- What it does: carries the swinging bed of a small pump housing on its base.
- All heights from the pin's foot, which stands on a drilled cone in the bed.
- Bed (ABS): reamed hole 3.97 mm, gripping up to height 5.8; the pin must never turn or lift in it.
- Base (ABS): reamed bore 4.03 mm from 6 to 16, in which the pin turns by 117°.
- A DIN 6799 ring, size 3.2 and 0.6 mm thick, must hold the base with about 0.1 mm of end play at height 16.
- The panel behind the base lies at 18; nothing may touch it.
- Worst load: 150 N sideways at height 3, from a push on the open bed.
- Wiped with water and ethanol.
- Quantity: 10,000 a year.

Ethanol and water wipes call for stainless, and a grooved pin is a plain bar-turning job in free-cutting 303.

- The diameter is 3.98: it runs with 0.05 of play in the base and presses lightly into the bed, where a knurl on the foot does the holding.
- Bending peaks a little inside the base's bore, about 5 mm from the load. 150 x 5 / (π x 3.98³/32) = 121 MPa, which 303 carries.
- The groove is 3.2 across and runs from 16.1 to 16.75. That places the ring 0.1 above the base's seat, with 0.05 of slack for its thickness. It lies outside the loaded bore, so the thinner section sees almost no bending.
- The pin ends at 17.7, 0.3 short of the panel.
- Chamfers of 0.3 lead both ends in; the lower one also seats on the cone.

The model, in build123d:

```python
"""Hinge pin."""

from build123d import *

HINGE_D = 4
HINGE_SEAT = 19
PIN_FOOT = 3
PIN_CHAMFER = 0.3
HINGE_RING = (3.2, 7, 0.6)
RING_LIFT = 0.1
UP = (Align.CENTER, Align.CENTER, Align.MIN)


def level(z):
    return Plane.XY.offset(z)


def pin_sizes(d, ring, seat):
    """Diameter, groove and length of a pin of the bed, with its ring on seat."""
    start = seat + RING_LIFT - PIN_FOOT
    return d, ring[0], start, start + ring[2] + 0.05, start + ring[2] + 1


HINGE_PIN = pin_sizes(HINGE_D - 0.02, HINGE_RING, HINGE_SEAT)


def grooved_pin(d, groove, start, end, length):  # its foot is knurled, and drawn smooth
    with BuildPart() as pin:
        Cylinder(d / 2, length, align=UP)
        chamfer(pin.edges().filter_by(GeomType.CIRCLE), PIN_CHAMFER)
        with BuildSketch(level(start)):
            Circle(d)
            Circle(groove / 2, mode=Mode.SUBTRACT)
        extrude(amount=end - start, mode=Mode.SUBTRACT)
    return pin.part


result = grooved_pin(*HINGE_PIN)
```
